This part holds the boss of an upright boom pivot out in front of a welded yoke, once at the top and once at the bottom. Its datum is the pivot axis.

- The boss is 105 mm in diameter and passes through the part.
- Behind it stands a cross plate, from 199 to 219 mm back.
- Two side plates, with outer faces 288 mm either side of the axis, end flush with the cross plate's front.
- Two 15 mm webs run under the part from the boss to the sides, at 51° to the line straight back.
- A 15 mm floor, 68 to 83 mm under the part, is welded to the webs, the boss and the cross plate and closes them to a box.

The boom pulls or pushes the boss with about 90 kN fore and aft, through a pin that it loads about 155 mm under the part's middle. Everything is welded and painted for outdoor work; 60 a year.

The load runs parallel to the part but 155 mm under it, so it also tilts the boss, with 90 × 0.155 = 14 kNm. The part and the floor, 85.5 mm apart between their middles, hold the boss as a pair. That puts 90 × 69.5 / 85.5 = 73 kN on the part, in its own plane, which has to spread from one boss to a support almost 600 mm wide. A flat triangular plate does that directly. It is 20 mm S355, laser cut.

The root is 584 mm wide, 4 mm beyond each side plate for the weld. It covers the cross plate's edge and runs 17 mm past its front. From there the edges taper to a nose of 88 mm radius round the boss, keeping the webs underneath and leaving out plate that would carry little.

The bore is 105.3 mm, so the boss drops in with 0.3 mm of play before welding. The tapering plate is 242 mm wide at the bore's middle, so the steel left across it is (242 − 105.3) × 20 = 2,734 mm². If this plate took all 90 kN there, the stress would be 33 MPa; the webs relieve it further. The front corners are rounded to 20 mm.

The model, in CadQuery:

```python
"""Yoke deck. The origin is the swing axis."""

import math
import cadquery as cq

PLATE_20 = 20
SEAT_PLAY = 0.3
SWING_X = 444
YOKE_HALF = 288
YOKE_FRONT = 245
DECK_NOSE = 88
SWING_BOSS = 105


def polar(radius, angle):
    return radius * math.cos(math.radians(angle)), radius * math.sin(math.radians(angle))


def touch(point, radius, side):
    """Where a line from the point touches the circle; side 1 lies anticlockwise from the point."""
    away = math.degrees(math.atan2(point[1], point[0]))
    return polar(radius, away + side * math.degrees(math.acos(radius / math.hypot(*point))))


back, front, half = YOKE_FRONT - PLATE_20 - SWING_X, YOKE_FRONT + 17 - SWING_X, YOKE_HALF + 4

result = (
    cq.Workplane("XY")
    .moveTo(front, half)
    .lineTo(back, half)
    .lineTo(back, -half)
    .lineTo(front, -half)
    .lineTo(*touch((front, -half), DECK_NOSE, 1))
    .threePointArc((DECK_NOSE, 0), touch((front, half), DECK_NOSE, -1))
    .close()
    .extrude(PLATE_20)
    .edges("|Z")
    .filter(lambda e: abs(e.Center().x - front) < 0.01)
    .fillet(20)
    .faces(">Z")
    .workplane(origin=(0, 0, 0))
    .hole(SWING_BOSS + SEAT_PLAY)
)
```
